Please design the floor of a small drone's body. All positions are from the body's centre.

Four arm clamps stand on it, on the diagonals. Each is 31 mm wide and reaches from 39 to 79 mm out. M3 screws pass through each clamp at 43 and 73 mm, 23 mm apart across the arm. A roof plate lies on the clamps' other side, 26 mm above the floor.

A 36 mm square circuit board sits at the centre and is screwed from below through M3 holes on a 30.5 mm square. Up to 2 kg may hang underneath.

In a hard landing each of two arms bends upward with 13.7 N m, which floor and roof share as pull and push. Leg brackets slide on the arms, so stay within 85 mm of the centre on the diagonals. Keep it light and cheap. We need 120 a year.

The floor works mostly in tension. With 2 mm sheet the two plates' middles are 28 mm apart, so 13.7 N m becomes 489 N. Between the windows each diagonal web is 34 mm wide, less a 7 mm slot. That leaves 54 mm² and 9 MPa, which phenolic laminate carries at low cost. Bending round the screws comes on top and has to be tested.

The sheet is drilled and routed, which needs no tooling for 120 pieces. The outline is a 135 mm square. Its plain corners would reach 95 mm, so they are cut at 80 mm, just past the clamps.

Four windows save weight. They are only 11 mm deep, behind a 9 mm rim, so the middle stays closed under the board and for the hung load. All M3 holes are 3.2 mm, with a 3.8 mm mouth on the upper face.

The part in CadQuery (millimetres):

```python
"""Bottom plate. The origin lies on its underside, 15 mm below the body's centre, and Z points up."""

from math import sqrt
import cadquery as cq

ARM_ANGLES = (225, 315, 45, 135)  # front left, front right, rear right, rear left
PLATE_SIZE = 135
PLATE_T = 2
CORNER_RADIUS = 80  # from the centre to a cut corner
CORNER_ROUND = 4
RIM = 9
WEB = 34
WINDOW_ROUND = 4
LOW_WINDOW_DEPTH = 11
SLOT_RADIUS, SLOT_LENGTH, SLOT_WIDTH = 56, 33, 7
PLATE_HOLE_D, PLATE_MOUTH_D = 3.2, 3.8  # M3 clearance and its lead-in
ROOT_SCREW_RADII = (43, 73)
SCREW_SPAN = 23  # across a tube
BOARD_PATTERN = 30.5  # standard square of 36 mm boards, which slide in between two root clamps and are screwed from below
ROOT_SCREWS = [(r, side * SCREW_SPAN / 2) for r in ROOT_SCREW_RADII for side in (-1, 1)]


def plate_outline():
    corners = cq.Workplane("XY").rect(2 * CORNER_RADIUS, 2 * CORNER_RADIUS).extrude(PLATE_T)
    return (
        cq.Workplane("XY")
        .rect(PLATE_SIZE, PLATE_SIZE)
        .extrude(PLATE_T)
        .intersect(corners.rotate((0, 0, 0), (0, 0, 1), 45))
        .edges("|Z")
        .fillet(CORNER_ROUND)
    )


def low_window():
    """The outer strip of the triangle between two webs and the rim on +x."""
    apex, base = WEB / sqrt(2), PLATE_SIZE / 2 - RIM
    inner = base - LOW_WINDOW_DEPTH
    return (
        cq.Workplane("XY")
        .polyline([(inner, inner - apex), (inner, apex - inner), (base, apex - base), (base, base - apex)])
        .close()
        .extrude(PLATE_T)
        .edges("|Z")
        .fillet(WINDOW_ROUND)
    )


def plate_blank(window):
    """What both plates share: the outline, four windows, and a slot and four screw holes over each arm."""
    slots = (
        cq.Workplane("XY")
        .polarArray(SLOT_RADIUS, ARM_ANGLES[0], 360, len(ARM_ANGLES))
        .slot2D(SLOT_LENGTH, SLOT_WIDTH)
        .extrude(PLATE_T)
    )
    plate = plate_outline().cut(slots)
    for angle in (0, 90, 180, 270):
        plate = plate.cut(window.rotate((0, 0, 0), (0, 0, 1), angle))
    for angle in ARM_ANGLES:
        plate = (
            plate.faces(">Z")
            .workplane(origin=(0, 0, PLATE_T))
            .transformed(rotate=(0, 0, angle))
            .pushPoints(ROOT_SCREWS)
            .cskHole(PLATE_HOLE_D, PLATE_MOUTH_D, 90)
        )
    return plate


blank = plate_blank(low_window())
result = (
    blank.faces(">Z")
    .workplane(origin=(0, 0, PLATE_T))
    .rarray(BOARD_PATTERN, BOARD_PATTERN, 2, 2)
    .cskHole(PLATE_HOLE_D, PLATE_MOUTH_D, 90)
)
```
